Inside a drone motor, this part ties the spinning bell to two bearings. Take the lower bearing's bottom face as zero, with heights going up.

Both bearings have 12 mm bores. Their inner rings, a spacer and a shim form one stack, 28 mm high. The bell, bored 13 mm and 6 mm thick, sits on top of it from 28 to 34 mm. Above lies the propeller's holder, with a 15 mm hole that has to be centred.

The propeller lifts the bell with up to 150 N, and that pull must end in the inner rings. An M5 x 10 screw with a 1 mm washer closes the stack from below. Torque goes from bell to holder directly. The shaft must slide through the bearings by hand, so that the motor can be opened for service. Speed is up to 4,500 rpm, in damp air. 900 a year.

Lift tries to pull the bell off, so the shaft has a head above it, 14.96 mm across and 2.5 mm high. The same head centres the holder's 15 mm hole.

Below the head is a 13.04 mm seat, pressed into the bell with 0.04 mm of interference. The journal below that is 11.985 mm, which slides through the bearings by hand. The diameters grow toward the head, so the part can be turned from one end and goes into the bell from above.

The foot stops 0.3 mm short of the lower bearing's face. The washer therefore bears on the inner ring and not on the shaft, and the screw clamps the whole stack. Its M5 thread is 11 mm deep, for 8.7 mm of screw.

I chose stainless 303 because it cuts freely and needs no plating, which would spoil the fits.

The part in CadQuery (millimetres):

```python
"""Motor shaft. Its head carries the bell's thrust and centres the blade holder.
z = 0 is the motor's mounting face; the lower bearing's bottom face lies at z = 5."""

import cadquery as cq

PITCHES = {3: 0.5, 4: 0.7, 5: 0.8}
BEARING_BORE = 12
BEARING_Z = (5, 26)
BELL_UNDER = 33
BELL_TOP = 39
SHAFT_SEAT, SHAFT_TIGHT, SHAFT_HEAD, SHAFT_HEAD_H, SHAFT_TAP = 13, 0.04, 15, 2.5, 11
JOURNAL_PLAY, SHAFT_SHORT = 0.015, 0.3  # the shaft slides in by hand and ends short, so that its screw clamps inner rings and spacer


def tapped(at, d, depth):
    """A blind thread, with its core drilled two pitches deeper."""
    start = cq.Workplane("XY", origin=at)
    thread = start.circle(d / 2).extrude(depth)
    core = start.circle((d - PITCHES[d]) / 2).extrude(depth + 2 * PITCHES[d])
    return thread.union(core)


JOURNAL_R, SEAT_R, SHAFT_FOOT = (BEARING_BORE - JOURNAL_PLAY) / 2, (SHAFT_SEAT + SHAFT_TIGHT) / 2, BEARING_Z[0] + SHAFT_SHORT
SHAFT_OUTSIDE = [(JOURNAL_R - 0.5, SHAFT_FOOT), (JOURNAL_R, SHAFT_FOOT + 0.9), (JOURNAL_R, BELL_UNDER), (SEAT_R - 0.2, BELL_UNDER), (SEAT_R, BELL_UNDER + 0.5), (SEAT_R, BELL_TOP),
                 (SHAFT_HEAD / 2 - 0.02, BELL_TOP), (SHAFT_HEAD / 2 - 0.02, BELL_TOP + SHAFT_HEAD_H)]

shaft = (
    cq.Workplane("XZ")
    .polyline([(0, SHAFT_FOOT), *SHAFT_OUTSIDE, (0, BELL_TOP + SHAFT_HEAD_H)])
    .close()
    .revolve(360, (0, 0), (0, 1))
    .faces(">Z")
    .edges("%CIRCLE")
    .chamfer(0.4)
    .cut(tapped((0, 0, SHAFT_FOOT), 5, SHAFT_TAP))
)

result = shaft
```
